A plastic cap closes the drive housing of a robot's wrist joint along a seam that slants at 38°. The joint needs IP54, and the cap comes off for repairs. From the joint's axis, the outer skin at the seam has a radius of 52.5 mm at the low end, 51.4 mm at the sides and 49.6 mm at the high end. The housing's wall is 3.4 to 4 mm thick and the cap's 3 mm, both measured square to the axis. When the cap is screwed on, the two rims stand 1 mm apart. Three joints in each arm have this seam, which makes 1,800 seals a year.

A slanted cut through a round housing is still flat, so a flat ring seals it. It is die cut from self-adhesive foam and stuck to the housing, where it stays when the cap is removed.

The outline is the skin's own curve in the slanted plane, about 129 x 103 mm. It is an ellipse to within 0.01 mm. Because the housing is slimmer at the high end, its middle lies 1.8 mm from the joint's axis toward the low end; an ellipse centred on the axis would stray from the skin by that much at both ends.

Measured square to the axis at the middle of the gap, the ring starts 0.15 mm inside the skin and is 3.1 mm wide. The slant stretches that to about 3.1 / cos 38° = 3.9 mm, as it does the walls; with the skin's lean it is 4.0 mm at the low end and 3.8 mm at the high end. The ring stands square to the seam and the skin does not, so at the ends each rim lies 0.5 x sin 38° = 0.3 mm to one side: the foam stands out by about 0.15 mm past the housing at the high end and past the cap at the low end. Its inner edge stays on the housing's wall, which is 3.4 mm at its thinnest, and the cap covers 3 - 0.15 - 0.3 = 2.55 mm of its width at the high end and more elsewhere. A thickness of 1.5 mm is squeezed by a third in the 1 mm gap.

CAD program (build123d, mm):

```python
"""Small cap gasket, drawn flat: z = 0 is the side stuck to the housing, and +x points to the seam's high end.
The joint's axis leans 38° from z toward +x, and crosses the middle of the closed gap at (0, 0, 0.5)."""

import math
from collections import namedtuple
from types import SimpleNamespace
from build123d import *

Bolts = namedtuple("Bolts", "m length r n start")  # thread, length, circle's radius, count, first angle
Ring = namedtuple("Ring", "bore od width")
Plug = namedtuple("Plug", "thick wide long")  # long: along the cable
Loop = namedtuple("Loop", "z bend r turns drop")  # a spiral of slack in a neck: its level, its first bends' radius, its last radius, its turns and its fall
SLANT, TAPER = 38, 0.8  # the cap's seam; the barrel's lean where the cap begins
GASKET_T = 1.5
GASKET_W = 3.1
GASKET_EDGES = (0.15, 0.15 + GASKET_W)  # inside the skin
BAND_T = 2.5
SENSOR_SEAT = -3
WINDOW_R = 3
GAUGE = (5, 3.5, 0.2)
SPACER = Ring(2.7, 5, 2)  # keeps the amplifier's solder joints off the sensor
CUP_RELIEF = 1.5
SUPPORT_WALL = 3
BALL_W = 7
FRONT_WEB = 2
SNAP_T = 1.5
SNAP_COLLAR = 1.5
LEAD_SLOT = 7
LOW_POST = 8
HIGH_POST = 10
PCB = 1.6
CODE_RING_T, READ_HEAD = 5, (6, 8, 0.7)
OUTPUT_GAP, MOTOR_GAP = 0.3, 0.35  # the heads read from 0.15 to 0.45; the gear's thrust can move the rotor 0.13 toward its head, in the front bearing's play
POWER_PLUG = Plug(8, 16, 12)
WRIST_PLUG = Plug(5.5, 10, 9)
HEAT_PLATE_T = 4
HEAT_PAD_GAP = 0.5
TUBE_STEP = 1
LOOM_TIE_W = 3.6
LARGE = SimpleNamespace(  # axes 1 to 3
    name="Large", r=67, top=211, tip=59.5, corner=21, crown=5, seam=120, stub_z=86, stub=72, blend=3,
    tube=90, cone=83, cone_end=116, lock_x=92, lock_length=8,
    ratio=120, flange_r=59, rim_r=51.5, neck=Bolts(5, 12, 0, 12, 15), output_seal=Ring(114, 120, 4),
    roller=Ring(55, 120, 15), roller_z=7, roller_pitch=85, outer=Bolts(5, 25, 52.5, 8, 0), inner=Bolts(5, 16, 32.5, 8, 22.5),
    ledge=8, pilot_r=46.5, carrier_r=57.5, carrier_in=43, carrier_flange=15, pin=(5, 16), carrier_pin_angle=22.5,
    sensor_t=8, window_r=42, spoke=10, rim=Bolts(5, 16, 47, 8, 22.5), o_ring=(49, 2), amplifier=Bolts(2.5, 8, 20, 2, 45), amplifier_r=36, gauge_pad=(32, 8),
    spline=Ring(81.3, 110, 14), spline_z=48, cup=23.8, cup_wall=1, boss=Ring(26, 52, 6.8), cup_bolts=Bolts(8, 16, 20, 8, 0), spline_bolts=Bolts(5, 30, 50, 16, 11.25),
    cup_room=43, spline_o_ring=(88, 1.5), nose_o_ring=(89, 1.5), nut=76, snap_root=48.8,
    cable_bore=20, tail=23, cam_seat=42, cam_flat=1, inner_seal=Ring(25, 37, 5), shaft_seal=Ring(45, 62, 8), front=Ring(50, 65, 7), rear=Ring(40, 52, 7), waves=5,
    stator=Ring(63, 85, 23), winding=5.5, stator_rim=2.2, rotor_bore=51, support_flange=6, shaft_bore=27,
    brake=Ring(36, 86, 18), brake_disc=66, brake_bolts=Bolts(4, 20, 38, 4, 0), code_ring=Ring(32, 64, CODE_RING_T), posts=Bolts(3, 6, 38, 4, 45),
    board_r=54, plug_r=49.5, top_plug_r=23, power_plug=POWER_PLUG, power_y=6, bus_y=-8.5, lane_r=3.2, power_d=3.6, motor_d=4, loop=Loop(-26.5, 14.5, 46, 1, 0), loom_r=5)
SMALL = SimpleNamespace(  # axes 4 to 6
    name="Small", r=52.5, top=166, tip=47, corner=19, crown=4, seam=84, stub_z=61, stub=66, blend=3,
    tube=58, cone=67, cone_end=103, lock_x=76, lock_length=8,
    ratio=100, flange_r=45.5, rim_r=39, neck=Bolts(4, 10, 0, 8, 22.5), output_seal=Ring(89, 95, 3),
    roller=Ring(35, 95, 15), roller_z=5, roller_pitch=66, outer=Bolts(4, 25, 41.5, 8, 22.5), inner=Bolts(4, 12, 22.5, 8, 22.5),
    ledge=6, pilot_r=36, carrier_r=45, carrier_in=33, carrier_flange=9, carrier_flat=43, pin=(4, 12), carrier_pin_angle=90,
    sensor_t=6, window_r=31, spoke=7, rim=Bolts(4, 12, 35, 8, 22.5), o_ring=(30, 1.5), amplifier=Bolts(2.5, 8, 12.5, 2, 45), amplifier_r=29, gauge_pad=(22, 7),
    spline=Ring(50.8, 70, 7.5), spline_z=43, cup=21.3, cup_wall=0.6, boss=Ring(16, 32, 4.3), cup_bolts=Bolts(5, 12, 12, 8, 0), spline_bolts=Bolts(3, 16, 31, 12, 15),
    cup_room=26.5, spline_o_ring=(54.5, 1), nose_o_ring=(68, 1.5), nut=50, snap_root=29,
    cable_bore=12, tail=13.8, cam_seat=26, cam_flat=0.8, inner_seal=Ring(15, 21, 3), shaft_seal=Ring(28, 40, 7), front=Ring(30, 42, 7), rear=Ring(20, 32, 7), waves=3,
    stator=Ring(35, 50, 14), winding=4, stator_rim=1.6, rotor_bore=26, support_flange=4, shaft_bore=15.5,
    brake=Ring(19.5, 62, 14), brake_disc=36, brake_bolts=Bolts(3, 16, 21, 4, 0), code_ring=Ring(18, 41, CODE_RING_T), posts=Bolts(3, 6, 26.5, 4, 45),
    board_r=41, plug_r=36, top_plug_r=17, power_plug=WRIST_PLUG, power_y=5.5, bus_y=-5.5, lane_r=2.6, power_d=2.2, motor_d=2.8, loop=Loop(-24.5, 10, 35.5, 1.5, 0), loom_r=4)
for j in (LARGE, SMALL):  # the stack, from the output to the cap
    j.neck_r = j.r - BAND_T
    j.ledge_z = j.roller_z + j.roller.width
    j.carrier_z = j.ledge_z + j.ledge
    j.sensor_z = SENSOR_SEAT - j.sensor_t
    j.amplifier_z = j.sensor_z - SPACER.width
    j.gauge_r = math.ceil(math.sqrt((j.boss.od / 2 + 0.5 + WINDOW_R) ** 2 - (j.spoke / 2 + WINDOW_R) ** 2) + GAUGE[0] / 2)  # by the root: a spoke's middle hardly bends
    j.boss_z = j.spline_z - j.cup
    j.support_z = j.spline_z + j.spline.width
    j.seal_z = j.support_z + CUP_RELIEF
    j.land_z = j.seal_z + j.shaft_seal.width + 0.5  # where the seal's land and the nut's thread end
    j.front_z = j.land_z + SNAP_COLLAR + SNAP_T
    j.stator_z = j.front_z + BALL_W + FRONT_WEB + 1 + j.winding
    j.lead_z = j.stator_z + j.stator.width + j.winding + 2
    j.rear_z = j.lead_z + LEAD_SLOT / 2 + 0.5
    j.brake_z = j.rear_z + BALL_W + 3
    j.post_z = j.brake_z + j.brake.width
    j.reader_z = j.post_z + LOW_POST
    j.motor_ring_z = j.reader_z - READ_HEAD[2] - MOTOR_GAP - CODE_RING_T
    j.output_ring_z = j.reader_z + PCB + READ_HEAD[2] + OUTPUT_GAP
    j.tail_z = j.output_ring_z + CODE_RING_T + 0.5
    j.plate_z = j.reader_z + PCB + HIGH_POST
    j.board_z = j.plate_z + (HEAT_PLATE_T + HEAT_PAD_GAP) * (j is LARGE)
    j.rim_pins = Bolts(*j.pin, j.rim.r, 2, 0)  # with the screws they carry the braking torque
    j.carrier_pins = Bolts(*j.pin, j.outer.r, 2, j.carrier_pin_angle)
    j.support_r = j.stator.od / 2 + SUPPORT_WALL
    j.loom_tie_z = j.lead_z - LEAD_SLOT / 2 - LOOM_TIE_W - 1.5
    j.magnet_r = j.stator.bore / 2 - 0.6
    j.dowel_r = (j.flange_r + j.rim_r) / 2
    j.taper_z = round(j.seam - j.r * math.tan(math.radians(SLANT))) - 2
    j.socket_r = j.tube / 2 - TUBE_STEP


def sin(a):
    return math.sin(math.radians(a))


def cos(a):
    return math.cos(math.radians(a))


def tan(a):
    return math.tan(math.radians(a))


def barrel_r(j, z):
    """The outside of housing and cap: straight, then drawn in toward the crown."""
    run, whole = max(z - j.taper_z, 0), j.top - j.crown - j.taper_z
    return j.r - run * tan(TAPER) - (j.r - j.tip - whole * tan(TAPER)) * (run / whole) ** 2


def gasket_outline(j, inset, count=48):
    """The seam's outline in its own plane, so far inside the skin."""
    points = []
    for k in range(count):
        a, r = 360 * k / count, j.r
        for _ in range(4):
            r = barrel_r(j, j.seam + r * cos(a) * tan(SLANT)) - inset
        points.append((r * cos(a) / cos(SLANT), r * sin(a)))
    return points


j = SMALL

with BuildPart() as ring:
    with BuildSketch():
        for inset, mode in zip(GASKET_EDGES, (Mode.ADD, Mode.SUBTRACT)):
            with BuildLine():
                Spline(*gasket_outline(j, inset), periodic=True)
            make_face(mode=mode)
    extrude(amount=GASKET_T)

result = ring.part
```
